Children stroke the top of a desk robot's head, and this strip covers the touch sensor there: a copper foil, 30 x 5 mm, that has to lie close under the finger. Heights are from the roof's upper face, and x runs rearward from the head's turning axis. The roof is 1.8 mm thick, with a slot 8.4 mm wide that is open at the front and ends at x = 11.2. Battery guides lie 3.6 mm below the roof's upper face, but for a wall on the robot's right, which rises to the roof 5.8 mm from the slot's middle. The camera's hood is fitted later; its back stands at x = -27.2 and 4.2 mm high, and the strip should carry its slope on. A hand may lean on the strip with 100 N at x = 0. The yearly number is 300.

The strip slides into the slot from the front, and the hood then shuts it in, so it needs no screws. Its keel is 8 mm wide in the 8.4 mm slot, and an 11 mm foot under the roof keeps it from lifting. Outside the slot, 2.3 to 3.1 mm on each side rests on the roof.

A channel 5.4 mm wide in the keel brings the foil to within 2.6 mm of the upper face. That thin bridge is the weak spot. I estimate that it yields from about 45 N under a lasting load, so 100 N is missed unless the lean is short, which is to be tested. More plastic would take the foil further from the finger.

It is printed solid in PLA, lying on its keel, so that a hand bends it along the layers and the support marks stay on hidden faces. A ramp at the front meets the hood, and the tail slopes down to the roof.

CAD program (CadQuery, mm):

```python
"""Top strip. The roof's upper face lies at z = 62.5."""

import cadquery as cq

PLAY = 0.2  # between printed pieces
EDGE = 0.3  # broken edges and lead-ins
HEAD_TOP = 62.5
WALL = 1.8
INSIDE_TOP = HEAD_TOP - WALL
HOOD_BACK_X = -27.2
HOOD_BACK = 66.7
STRIP_X, STRIP_END_X, STRIP_TOP, STRIP_CHAMFER = HOOD_BACK_X + PLAY, 19, 64.7, 0.9
STRIP_FRONT_HALF, STRIP_HALF, STRIP_STEP_X, STRIP_RAMP_X, STRIP_TAIL_X = 6.5, 7.3, -15.6, -20, 15.4
STRIP_MID_HALF, STRIP_MID_X = 7, -12.4
KEEL_HALF, KEEL_FOOT_HALF, KEEL_BOTTOM, KEEL_END_X = 4, 5.5, 59.3, 11
FOIL_WAY_HALF, FOIL_Z = 2.7, STRIP_TOP - 2.6


def both_sides(half):
    """A symmetric outline from the points of its right half."""
    return [*half, *[(-u, v) for u, v in reversed(half)]]


def prism(start, end, points):
    """Extrudes a polygon along X (points y, z)."""
    return cq.Workplane("YZ", origin=(start, 0, 0)).polyline(points).close().extrude(end - start)


def section(half):
    return both_sides(((half, HEAD_TOP), (half, STRIP_TOP - STRIP_CHAMFER), (half - STRIP_CHAMFER, STRIP_TOP)))


# it widens in two steps, and its tail slopes down to the roof
tail = (
    cq.Workplane("XZ")
    .polyline([(STRIP_TAIL_X, STRIP_TOP), (STRIP_END_X - 1.9, STRIP_TOP - 0.8), (STRIP_END_X, HEAD_TOP + EDGE), (STRIP_END_X, STRIP_TOP)])
    .close()
    .extrude(STRIP_HALF, both=True)
)
strip = (
    prism(STRIP_X, STRIP_END_X, section(STRIP_FRONT_HALF))
    .union(prism(STRIP_STEP_X, STRIP_END_X, section(STRIP_MID_HALF)))
    .union(prism(STRIP_MID_X, STRIP_END_X, section(STRIP_HALF)))
    .cut(tail)
)

# the ramp carries the hood's slope on
ramp = (
    cq.Workplane("XZ")
    .polyline([(STRIP_X, HOOD_BACK - 0.1), (STRIP_RAMP_X, STRIP_TOP - STRIP_CHAMFER), (STRIP_X, STRIP_TOP - STRIP_CHAMFER)])
    .close()
    .extrude(STRIP_FRONT_HALF, both=True)
)

under = INSIDE_TOP - PLAY
keel = prism(STRIP_X, KEEL_END_X, both_sides(((KEEL_FOOT_HALF, KEEL_BOTTOM), (KEEL_FOOT_HALF, under), (KEEL_HALF, under), (KEEL_HALF, HEAD_TOP))))

# brings the touch foil near the finger
foil_way = (
    cq.Workplane("XY", origin=(STRIP_X, 0, KEEL_BOTTOM))
    .box(KEEL_END_X - STRIP_X, 2 * FOIL_WAY_HALF, FOIL_Z - KEEL_BOTTOM, centered=(False, True, False))
)

result = strip.union(ramp).union(keel).cut(foil_way)
```
